A 400 W servo drives a robot's roll axis by a toothed belt, and this part mounts it adjustably. Datum: the motor's axis, with y toward the driven axis 62.5 mm away.

Motor: 60 square, spigot 50 x 3, four screws M4 on a 70 circle, 1.7 kg. Housing: two flat lands, from x ±31 outward and y 19.5 to 50.5, have four M4 threads at x ±39, y 26.5 and 43.5. They are milled 3 mm deep out to x ±47, or ±46 at their ends, where a step is left; between, above and below them the housing is open. Both pulleys are about 50 across, so the belt's spans run at x ±25.

To hang the belt on, the motor must come at least 4 mm closer than its nominal place; to tension it, at least 1.5 mm farther away. The belt pulls with up to 200 N. A fitter works from behind the motor and has to see and press both spans. Dry, closed housing; 150 needed yearly.

Adjustment goes into the plate, so the housing keeps plain threads. Each of the four screws gets a slot 4.5 wide with 7 mm of travel along the belt: 5 to slacken, 2 to tension. The slots are therefore shifted 1.5 mm back from the threads.

The body is 62 wide, just over the motor. Two ears reach out to x ±45 for the slots; they clear the steps beside the lands by at least 1 mm over the whole travel. Above y 31 the plate is open between the ears. The belt's outside is at about 26.5, so both spans are seen through this 62 mm gap, 4.5 mm inside its edges, and a finger can press them.

A 50.3 hole centres the spigot. The motor's M4 screws are tapped straight into 5 mm of 5052 sheet, about seven turns. Four M4 screws hold 200 N by friction with ease. The blank is laser-cut and needs only tapping; a bent or milled bracket would add work and no function.

CAD program (CadQuery, mm):

```python
"""J4 motor plate."""

import cadquery as cq

CLEARANCE = {3: 3.4, 4: 4.5, 5: 5.5, 6: 6.6, 8: 9, 10: 11, 12: 13.5, 16: 18}

ELBOW_OFFSET = 140  # J3 to the J4 line

SERVO_SPIGOT = 50
SERVO_PCD = 70
SERVO_SCREW = 4

PULLEY_TEETH = 32
BELT_PITCH = 5
J4_BELT = 285
J4_SPAN = (J4_BELT - PULLEY_TEETH * BELT_PITCH) / 2
J4_MOTOR_Z = ELBOW_OFFSET - J4_SPAN
PLATE_T = 5
J4_SLOTS = (5, 2)
J4_PLATE_THREADS = [(x, z) for x in (-39, 39) for z in (104, 121)]

# About the motor's axis; the belt runs toward +y, and the slots let it be slackened and tensioned.
slack, take_up = J4_SLOTS
slots = [(x, z - J4_MOTOR_Z + (take_up - slack) / 2) for x, z in J4_PLATE_THREADS]

# Both spans of the belt are seen and reached between its two ears.
corners = [(31, -31), (31, 14.5), (45, 14.5), (45, 51.5), (31, 51.5), (31, 31)]

result = (
    cq.Workplane("XY")
    .polyline(corners + [(-x, y) for x, y in corners[::-1]])
    .close()
    .extrude(PLATE_T)
    .edges("|Z")
    .fillet(3)
    .faces(">Z")
    .workplane(origin=(0, 0, 0))
    .hole(SERVO_SPIGOT + 0.3)
    .faces(">Z")
    .workplane(origin=(0, 0, 0))
    .polarArray(SERVO_PCD / 2, 45, 360, 4)
    .hole(SERVO_SCREW)
    .faces(">Z")
    .workplane(origin=(0, 0, 0))
    .pushPoints(slots)
    .slot2D(slack + take_up + CLEARANCE[4], CLEARANCE[4], 90)
    .cutThruAll()
)
```
